Needed: the joint between a landing leg and its skid on an 8 kg survey aircraft, 100 a year.

Datum: the middle of the skid's axis; y along the skid, z up the leg, x outboard.
- Skid: 15 mm carbon tube, passing right through along y.
- Leg: 20 mm carbon tube, starting at z = 10, with a 3.3 mm hole on its outboard side at z = 16. It leans 15 degrees inboard from vertical.
- Both tubes must be held without glue, so that a broken one can be changed. The leg must not turn.
- The ground lies 11 mm below the skid's axis; the part must not touch it on a flat surface.
- Loads: 320 N up and outward at touchdown, or 235 N up on the skid 202 mm from the middle.
- Dewy grass, grit and knocks.

Carbon tube dislikes point loads, so both tubes sit in long bores closed by slits and screws. The part is milled from 6061 and anodised against the damp.

The hard case is the load at the skid's end: 235 N x 0.202 m = 47 N m. A 70 mm barrel takes it as a couple of about 0.7 kN at its ends. The barrel is slit 21 mm in from each end, and each end has a pair of ears with one M3 screw. Its lowest point is 9.5 mm below the axis, which keeps it 1.5 mm off flat ground.

The leg's socket is 26 mm deep with a wall of about 2.3 mm. It passes the same 47 N m on to the leg, as a couple, and works harder than the barrel. The leg presses hardest at the two ends of the bore and less towards its middle, so the couple's forces stand only about 17 mm apart and come to 2.7 kN each. About half of that pulls on the upper clamp screw: 1.4 kN, against the 2 kN or so to which an M3 of class 8.8 is tightened. The whole ring below the slit sees about 56 MPa, and 6061-T6 yields at 240 or more. The socket's slit and two M3 screws lie in a keel on the inboard side. Opposite, a flat pad takes a third screw at z = 16, which enters the leg's hole and fixes its angle. The inside corners beside the ears have a 4.2 mm radius, so an 8 mm cutter can reach them.

The model, in CadQuery:

```python
"""Tee. Clamps the leg in its socket, and the skid at both ends of its barrel."""

import math
import cadquery as cq

CLEAR = {2: 2.4, 2.5: 2.9, 3: 3.4, 4: 4.5}
SLIT, LEAD_IN = 2, 0.5
SLEEVE_D = 26
SEAT_PLAY = 0.1
KEEL_W = 12
PEG_AT = 6
SCREW_SEAT = 5
SCREW_BORE = 6.2
LEG_D = 20
SKID_D = 15
LEG_START = 10
SOCKET_D, SOCKET_KEEL, SOCKET_PAD, SOCKET_SLIT, SOCKET_SCREW_X, SOCKET_SCREWS = 25, -18.5, 14.5, 21, -14.5, (5, 15)  # slit and screws count from the mouth
TEE_D, TEE_L, TEE_H, TEE_SHOULDER, TEE_EAR_L, TEE_EAR_X, TEE_SCREW_X, TEE_SLIT = 18, 70, 36, 9.5, 11, 15, 11.5, 21
TEE_SCREWS = [side * (TEE_L - TEE_EAR_L) / 2 for side in (-1, 1)]


def belt(workplane, *wheels):
    """The outline of a belt led anticlockwise round (x, y, radius) wheels; radius 0 is a corner."""
    runs = []
    for (x0, y0, r0), (x1, y1, r1) in zip(wheels, wheels[1:] + wheels[:1]):
        out = math.atan2(y1 - y0, x1 - x0) - math.acos((r0 - r1) / math.hypot(x1 - x0, y1 - y0))
        nx, ny = math.cos(out), math.sin(out)
        runs.append(((x0 + nx * r0, y0 + ny * r0), (x1 + nx * r1, y1 + ny * r1)))
    outline = workplane.moveTo(*runs[0][0])
    for (_, b), (c, _), wheel in zip(runs, runs[1:] + runs[:1], wheels[1:] + wheels[:1]):
        outline = outline.lineTo(*b)
        if wheel[2]:
            outline = outline.tangentArcPoint(c, relative=False)
    return outline.close()


def seat(workplane, diameter, depth):
    """A bore with its lead-in, down the workplane's y axis from its origin."""
    r = diameter / 2
    return (
        workplane
        .polyline([(0, 0), (r + LEAD_IN, 0), (r, -LEAD_IN), (r, -depth), (0, -depth)])
        .close()
        .revolve(360, (0, 0, 0), (0, 1, 0))
    )


def socket_outline(workplane):
    """A leg's socket, with a keel inboard for the clamp screws and a pad outboard for the locating screw."""
    barrel = (0, 0, SOCKET_D / 2 - 0.1)
    return belt(workplane, (SOCKET_KEEL, -KEEL_W / 2, 0), barrel, (SOCKET_PAD, -4, 0), (SOCKET_PAD, 4, 0), barrel, (SOCKET_KEEL, KEEL_W / 2, 0))


r, foot = TEE_D / 2, 4.2  # foot: radius of the inside corners
ear_foot = [(r - 0.5, side * (KEEL_W / 2 + foot), -foot) for side in (-1, 1)]

# barrel with an ear at each end
tee = belt(
    cq.Workplane("XZ"),
    (0, 0, r), ear_foot[0], (TEE_EAR_X, -KEEL_W / 2, 0), (TEE_EAR_X, KEEL_W / 2, 0), ear_foot[1],
).extrude(TEE_L / 2, both=True)
tee = tee.cut(
    cq.Workplane("XY")
    .box(TEE_EAR_X, TEE_L - 2 * TEE_EAR_L, TEE_D, centered=(False, True, True))
    .translate((r + 0.5, 0, 0))
)

# socket, trimmed to its outline above the shoulder
tee = tee.union(
    belt(
        cq.Workplane("XZ"),
        (0, 0, r + 0.5), (TEE_EAR_X, -KEEL_W / 2, 0), (TEE_EAR_X, TEE_H, 0), (SOCKET_KEEL, TEE_H, 0), (SOCKET_KEEL, LEG_START + PEG_AT, 0),
    ).extrude(SOCKET_D / 2, both=True)
)
tee = tee.cut(
    socket_outline(cq.Workplane("XY", origin=(0, 0, TEE_SHOULDER)).rect(100, 100)).extrude(TEE_H)
)

# the leg's seat and its slit
tee = tee.cut(seat(cq.Workplane("XZ", origin=(0, 0, TEE_H)), LEG_D + SEAT_PLAY, TEE_H - LEG_START))
tee = tee.cut(
    cq.Workplane("XY").box(SOCKET_D, SLIT, 2 * SOCKET_SLIT).translate((SOCKET_KEEL, 0, TEE_H))
)

# M3 across the slit: counterbore and clearance on the +y side, thread on the other
screws = cq.Workplane("XZ", origin=(0, SCREW_SEAT, 0)).pushPoints([(SOCKET_SCREW_X, TEE_H - at) for at in SOCKET_SCREWS])
tee = (
    tee
    .cut(screws.circle(SCREW_BORE / 2).extrude(-SLEEVE_D / 2))
    .cut(screws.circle(CLEAR[3] / 2).extrude(SCREW_SEAT))
    .cut(screws.circle(3 / 2).extrude(SLEEVE_D))
)

# locating screw
tee = tee.cut(
    cq.Workplane("YZ", origin=(SOCKET_PAD, 0, LEG_START + PEG_AT)).circle(3 / 2).extrude(-6)
)

# the skid's seat, with a slit and a screw at each end
tee = tee.cut(seat(cq.Workplane("XY", origin=(0, TEE_L / 2, 0)), SKID_D + SEAT_PLAY, TEE_L))
for side in (1, -1):
    tee = tee.cut(
        cq.Workplane("XY").box(TEE_EAR_X, 2 * TEE_SLIT, SLIT).translate((TEE_EAR_X / 2, side * TEE_L / 2, 0))
    )
ear_screws = cq.Workplane("XY", origin=(0, 0, KEEL_W / 2)).pushPoints([(TEE_SCREW_X, y) for y in TEE_SCREWS])
tee = (
    tee
    .cut(ear_screws.circle(CLEAR[3] / 2).extrude(-KEEL_W / 2))
    .cut(ear_screws.circle(3 / 2).extrude(-KEEL_W))
)

result = tee
```
